Cases of up to 5 kg ride on a belt at 0.4 m/s between two guide bars, and this part holds a bar above the belt from the conveyor's side plate. Take the side plate's inner top edge as datum; the plate is 10 mm thick. The guide bar, 8 mm thick and 30 mm high, has its back face 45 mm inward and its lower edge 60 mm up. The belt's edge runs 3 mm inward and its surface 5 mm below the datum. Three stand on each side, so the year's need is 150. The conveyor is wiped down damp.

A single flat profile does it, standing square to the side plate: 6 mm stainless 304, cut by laser, with no bends.

The foot has a step that sits on the plate's top edge and hangs 40 mm down its outer face. The bracket therefore finds its own height and distance before it is welded, and the weld along that face takes the push from a case.

From the foot the arm leans inward over the belt. Its underside starts 25 mm above the plate and rises to 55 mm, well clear of the belt and its edge.

The arm ends in a straight upright face, 40 mm high and 45 mm inward. The 30 mm bar is welded there with 5 mm to spare above and below. The profile continues to a rounded top at 125 mm. The flat shape can be turned round, so one part serves both sides.

CAD program (FreeCAD, mm):

```python
"""Lane bracket."""

import FreeCAD as App
import Part
from FreeCAD import Vector

BELT_W = 440
SIDE_T = 10
SIDE_X = BELT_W / 2 + 3
LANE = 170


def slab(corners, start, end):
    """An outline through corners (u, v) or (u, v, radius)."""
    points = [Vector(c[0], start, c[1]) for c in corners]
    outline = Part.makePolygon(points + [points[0]])
    solid = Part.Face(outline).extrude(Vector(0, end - start, 0))
    for u, v, radius in (c for c in corners if len(c) == 3):
        middle = Vector(u, (start + end) / 2, v)
        edges = [e for e in solid.Edges if e.CenterOfMass.distanceToPoint(middle) < 0.001]
        solid = solid.makeFillet(radius, edges)
    return solid


piece = slab([(0, 0), (SIDE_T, 0), (SIDE_T, -40), (24, -40, 5), (24, 60, 10), (5, 75, 15), (-12, 125, 14), (-38, 125, 14), (LANE + 8 - SIDE_X, 95), (LANE + 8 - SIDE_X, 55), (0, 25, 10)], -3, 3)

result = piece
Part.show(result)
```
